The trolley needs an open tray over each rail for tools or a padded case of 364 x 216 mm, 50 N in all. Nothing may slide off on rough track, and rain must run out.

Measured from the tray's middle, with x toward the operator, it rests on four steel tabs with M5 threads. Two are at x = -243 mm, 58 mm to each side, and two at x = 199 mm, 50 mm to each side. The screws are M5 x 8 with button heads. A 5 mm rubber mat will be glued to the floor. There is room for 600 mm along the track and 270 mm across. Hands and sleeves brush past it all day, and it should be light, as the trolley is carried. We make 200 a year.

Sheet aluminium keeps it light: 5052-H32, 1.9 mm thick, which folds without cracking and is then anodised.

Flat, the sheet would sag by about 5 mm between the tabs, 442 mm apart, with 50 N spread over it. The long sides folded up 24 mm cut that to under 0.1 mm along the rims. Between them the floor still dips by about 0.4 mm, which does no harm. The same rims keep the load aboard.

The tray is 526 x 244 mm, which leaves the case room for tools beside it. It is cut as a cross, so all four rims fold up from one piece with no welding. The rims stop 4.8 mm short of each corner. That gives the bends relief and lets rain out.

At the ends the rim is also turned in by 15 mm at the top, so that a hand meets a fold and not a cut edge. The long sides can't have this: turned in as far, they would leave 214 mm between them, and the case is 216 mm wide. Left square, each would have 516 mm of bare 1.9 mm edge with sharp corners, which can cut a hand or catch a sleeve. So the free corners of all rims are rounded to 5 mm, and the cut edges all round the outline to a radius of 0.5 mm, on both faces. The edges are brushed round while the sheet is still flat. Four 5.5 mm holes match the tabs; their edges lie under the screws' heads and against the tabs.

The model, in build123d:

```python
"""Tray. Its end rims are turned in at the top."""

import math
from typing import NamedTuple
from build123d import *

SHEET = 1.9
CLEAR = {3: 3.4, 4: 4.5, 5: 5.5, 6: 6.6, 8: 8.5, 10: 11}
FRONT_X = -318
REAR_X = 274
TRAY = (526, 244, 24)
TRAY_LIP = 15
TAB_SPREAD, TAB_REACH = {-1: 58, 1: 50}, 75
X, Y, Z = Vector(1, 0, 0), Vector(0, 1, 0), Vector(0, 0, 1)
ON = (Align.CENTER, Align.CENTER, Align.MIN)


def tan(angle):
    return math.tan(math.radians(angle))


def at(origin, z=Z, x=None):
    return Location(Plane(origin, x_dir=x if x is not None else (Y if abs(Vector(z).X) > 0.99 else X - z * X.dot(z)), z_dir=z))


def rounded(points, radii, close=False):
    """A run of straights through the points, with each corner rounded."""
    points, edges = [Vector(p) for p in points], []
    turns = range(len(points)) if close else range(1, len(points) - 1)
    arcs = []
    for k in turns:
        a, b = (points[k] - points[k - 1]).normalized(), (points[(k + 1) % len(points)] - points[k]).normalized()
        lead = radii[k] * tan(a.get_angle(b) / 2)
        arcs.append((points[k] - a * lead, a, points[k] + b * lead))
    last = arcs[-1][2] if close else points[0]
    for start, way, end in arcs:
        edges += [Edge.make_line(last, start)] if (start - last).length > 1e-4 else []
        edges += [Edge.make_tangent_arc(start, way, end)] if (end - start).length > 1e-4 else []
        last = end
    return Wire(edges if close else [*edges, Edge.make_line(last, points[-1])])


def drilled(shape, bores):
    with BuildPart() as part:
        add(shape)
        for bore in bores:
            with Locations(at(bore.start, bore.way)):
                Cylinder(bore.d / 2, bore.depth, align=ON, mode=Mode.SUBTRACT)
    return part.part


class Strip(NamedTuple):
    """Sheet folded along a path (x, z) through its middle; it is as wide to each side of y = 0."""

    path: list
    thickness: float
    width: float
    radii: list
    bores: list = ()


def folded(strip):
    points = [Vector(x, 0, z) for x, z in strip.path]
    with BuildPart() as part:
        with BuildSketch(Plane(points[0], x_dir=Y, z_dir=points[1] - points[0])):
            Rectangle(strip.width, strip.thickness)
        sweep(path=rounded(points, [0, *(r + strip.thickness / 2 for r in strip.radii), 0]))
    return drilled(part.part, strip.bores)


TRAY_HOLES = [(x - e * TAB_REACH, s * TAB_SPREAD[e]) for e, x in ((-1, FRONT_X), (1, REAR_X)) for s in (-1, 1)]
TRAY_BEND = 2 * SHEET
TRAY_RELIEF = TRAY_BEND + 1
CORNER_R, EDGE_R = 5, 0.5  # hands and sleeves brush past the rims

length, width, height = TRAY
x, y, low, high = (length - SHEET) / 2, (width - SHEET) / 2, SHEET / 2, height - SHEET / 2
ends, sides = [(x, low), (x, high), (length / 2 - TRAY_LIP, high)], [(y, low), (y, height)]
with BuildPart() as tray:
    for turn, rim, run in ((0, ends, width), (90, sides, length)):
        section = [(-u, z) for u, z in rim[::-1]] + rim
        add(folded(Strip(section, SHEET, run - 2 * TRAY_RELIEF, [SHEET] * (len(section) - 2))), rotation=(0, 0, turn))
    fillet(tray.edges().filter_by(Axis.Z).group_by(Axis.Z)[0], EDGE_R)  # the reliefs' inner corners, so that the edges' rounding runs on past them
    fillet([e for e in tray.edges() if abs(e.length - SHEET) < 0.01 and e.center().Z > height / 2], CORNER_R)  # the rims' free corners
    fillet(tray.edges().filter_by(Axis.X).group_by(Axis.Z)[-1], EDGE_R)  # from the rims' tops it follows the whole outline, on both faces
    with Locations(*[(x, y, 0) for x, y in TRAY_HOLES]):
        Cylinder(CLEAR[5] / 2, SHEET, align=ON, mode=Mode.SUBTRACT)

result = tray.part
```
